We need the lid over the battery bay of an indoor forklift, 200 a year, 5 to 40 °C. It comes off whenever the battery is lifted out, so one person should handle it.

It lies on the top edges of two side plates, each 10 mm thick, with outer faces 832 mm apart. Put the datum at the seam with the front cover, on those edges, and measure along them. The cover's top stands about 55 mm above the edges at the seam. A bulkhead ends 525 mm from the seam and must be covered; the mast swings past at 545 mm. Gantry legs stand flush with the plates' outer faces, and the lid has to lift out between them.

Two brackets reach up inside, 280 mm either side of the centre and 228 mm from the seam, their tops 57 mm above the edges, with M6 threads. Standard 9 mm sleeves go round the screws; their 16 mm flanges, under the screw heads, hold the lid down.

At 200 a year a large, light shell suits vacuum forming: 3 mm ABS over one raised tool, trimmed at rim and seam and drilled in a jig.

The lid is 829 mm wide, so it clears each gantry leg by 1.5 mm and its walls still stand over the plates' edges. It is 529 mm long, just past the bulkhead. The end at the seam is open, since the front cover carries on there.

The sides lean 3° to release from the tool. Top edges of 42 mm radius and plan corners of 48 mm keep the sheet from thinning where it stretches most. The top is arched to a 2900 mm radius, 60 mm high over the brackets and 51 mm at the seam, which stiffens a wide, thin panel.

The screws are 560 mm apart. Over 20 K the ABS grows 560 × 0.00008 × 20 = 0.9 mm. The holes are 10.5 mm round the 9 mm sleeves, so each allows 0.75 mm either way.

The part in CadQuery (millimetres):

```python
"""Lid."""

import math
import cadquery as cq

HALF_WIDTH = 517
BODY_HALF = 416
COVER_WALL = 3
LID_SLEEVE = (6.4, 9, COVER_WALL + 0.25, 16, 1)
SLEEVE_PLAY = 1.5
LID_HALF = BODY_HALF - 1.5  # it lifts out between the gantry's legs
LID_LENGTH, LID_H, LID_APEX, LID_ARC, LID_EDGE_R, LID_SCREWS_X = 529, 60, 228, 2900, 42, (280, -280)


def lid_body(wall):
    """The solid under the lid's outer or inner skin; it runs on past the seam and below the rim."""
    below, draft = 30, 3
    flare = below * math.tan(math.radians(draft)) - wall
    outline = (
        cq.Sketch()
        .rect(2 * (LID_HALF + flare), LID_LENGTH + 70 + 2 * flare)
        .vertices()
        .fillet(48 + flare)
    )
    arc = (
        cq.Workplane("YZ", origin=(-HALF_WIDTH, LID_APEX, LID_H - LID_ARC))
        .circle(LID_ARC - wall)
        .extrude(2 * HALF_WIDTH)
    )
    return (
        cq.Workplane("XY", origin=(0, (LID_LENGTH - 70) / 2, -below))
        .placeSketch(outline)
        .extrude(LID_H + below + 5, taper=draft)
        .intersect(arc)
        .faces(">Z")
        .edges()
        .fillet(LID_EDGE_R - wall)
    )


room = cq.Workplane("XY").box(2 * HALF_WIDTH, 2 * LID_LENGTH, 2 * LID_H, centered=(True, False, False))
screw_holes = (
    cq.Workplane("XY", origin=(0, 0, LID_H))
    .pushPoints([(x, LID_APEX) for x in LID_SCREWS_X])
    .circle((LID_SLEEVE[1] + SLEEVE_PLAY) / 2)
    .extrude(-2 * COVER_WALL)
)

result = lid_body(0).cut(lid_body(COVER_WALL)).intersect(room).cut(screw_holes)
```
